The large round button in the middle of a toy remote wakes it and switches it off. A child may lean on it with 30 N.

It sits in an 11.2 mm hole in a shell 2.0 mm thick. From the shell's inner face, outward positive, the tip of the tactile switch's plunger is at +1.2 mm, on the hole's axis, 3.0 mm in diameter. The stroke is 0.25 mm, and the switch supplies the return force. Inside the shell there is 12.8 mm of width at the seat.

At rest the button must leave the switch free. It is fitted from inside before the circuit board closes the space, and must be easy to find by touch. Yearly need: 200,000.

A solid button this wide would sink as it cooled, so it is a hollow ABS moulding with a crown about 1.2 mm thick.

The plunger tip lies lower than the crown's underside. A short central stud, 2.4 mm across at its end, comes down 0.6 mm to meet it, so the push goes straight into the switch. At 30 N the stud carries 30 / 4.5 = 7 MPa, well within ABS.

The body is 10.7 mm in the 11.2 mm hole, 0.25 mm of play a side. It rises 3.1 mm from the seat, or 1.1 mm above the shell, enough to feel and more than the stroke.

A flange of 12.2 mm retains it and still fits the 12.8 mm space. The flange rests 0.35 mm behind the shell, so small errors in height don't hold the switch down.

CAD program (CadQuery, mm):

```python
"""Power key. The origin is its seat in the shell; it rests on its switch's plunger."""

import cadquery as cq
from math import radians, tan

DRAFT = 1


def lean(height, angle=DRAFT):
    return height * tan(radians(angle))


def turned(profile):
    """A solid of revolution about z, from (radius, z) corners."""
    return cq.Workplane("XZ").polyline(profile).close().revolve(360, (0, 0, 0), (0, 1, 0))


SHELL_WALL = 2
SPINE_Z = 11.3
POWER_KEY_D = 10.7
KEY_FLOAT = 0.35  # between a key's flange and the shell, so that no switch is held down
PCB_TOP = -1.5
TACT_H = 12

pad, foot = TACT_H + PCB_TOP - (SPINE_Z - SHELL_WALL), -KEY_FLOAT - 0.9
key = turned([
    (4.3, foot),
    (6.1, foot),
    (6.1, -KEY_FLOAT),
    (POWER_KEY_D / 2, -KEY_FLOAT),
    (POWER_KEY_D / 2 - lean(2.4), 2.4),
    (POWER_KEY_D / 2 - 0.6, 2.9),
    (0, 3.1),
    (0, pad),
    (1.2, pad),
    (1.3, 1.8),
    (4.25, 1.7),
])

result = key
```
